Two fixed wheel shafts, 11.96 mm in diameter, enter a small robot from opposite sides and must stay in line; this part holds them to the floor, 300 times a year. Take the floor's top face under the axle's middle as datum, with x along the axle. The axis is 14 mm up. The shafts end at x ±24. Each has a flat 5 mm above the axis from x 27.2 to 43.8, on which a clamp block, 16 x 34 x 8 mm, is drawn down by M4 screws from below at x ±35.5, y ±11. The floor has further M4 holes at x ±15, y ±11. Leads up to 2.6 mm thick leave the shafts' inner ends and turn upward. The side walls' inner faces are at x ±48. Each wheel, at x ±86, pushes up with at most 90 N, scrubs sideways with as much 40 mm below the axis, and turns its shaft with 1 N m.

Separate blocks would leave the alignment to the floor's holes. One bar of 6061, 91 mm long and 35 mm wide, is reamed to 12 mm from end to end while solid, so both seats share one axis.

Then the top is faced to 18.5 mm, which opens the bore. The shaft's flat lies at 19 mm, so the clamp block bears on the shaft and stays 0.5 mm clear of the beam. The opening is 7.9 mm wide, and a 12 mm shaft can't rise through it. A wheel's 90 N at 50.5 mm from the seat's middle, with 90 N of scrub at 40 mm, makes 8,100 N mm. If the lips beside the opening took it all over the 20 mm seat, they would see a pressure under 35 MPa.

The middle 51 mm is milled down to a 7 mm web, and the leads rise there. It is thick enough to tap M4 for the floor screws. Chamfers at the bore's outer ends guide the shafts in.

CAD program (CadQuery, mm):

```python
"""Axle beam."""

import cadquery as cq

SHEET = 2
BOTTOM = 24
DECK = BOTTOM + SHEET
TYRE_R = 40
BLOCK, BLOCK_X, BLOCK_BORE = (20, 35, 18.5), 35.5, 12  # each end of the axle beam
BEAM_L, BEAM_WEB, BEAM_SCREW_X = 2 * BLOCK_X + BLOCK[0], 7, 15
BLOCK_SCREW_Y, BLOCK_HOLE, BLOCK_CHAMFER, BLOCK_RELIEF = 11, 4.3, 0.5, 0.6
CAP_THREAD = 4
LOW = (True, True, False)

(end, width, height), axis_z = BLOCK, TYRE_R - DECK
beam = (
    cq.Workplane("XY")
    .box(BEAM_L, width, height, centered=LOW)
    .cut(cq.Workplane("XY", origin=(0, 0, BEAM_WEB)).box(BEAM_L - 2 * end, width, height, centered=LOW))
)

half, bore_r = BEAM_L / 2, BLOCK_BORE / 2
bore = (
    cq.Workplane("XZ", origin=(0, 0, axis_z))
    .polyline([
        (-half, 0),
        (-half, bore_r + BLOCK_CHAMFER),  # lead-ins for the shafts
        (-half + BLOCK_CHAMFER, bore_r),
        (half - BLOCK_CHAMFER, bore_r),
        (half, bore_r + BLOCK_CHAMFER),
        (half, 0),
    ])
    .close()
    .revolve(360, (0, 0), (1, 0))
)
beam = beam.cut(bore)

for screw_x, hole in ((BLOCK_X, BLOCK_HOLE), (BEAM_SCREW_X, CAP_THREAD)):
    beam = (
        beam.faces("<Z")
        .workplane(origin=(0, 0, 0))
        .rarray(2 * screw_x, 2 * BLOCK_SCREW_Y, 2, 2)
        .cskHole(hole, BLOCK_HOLE + 2 * BLOCK_RELIEF, 90)  # sunk, as room for the cones of the floor's screws
    )

result = beam
```
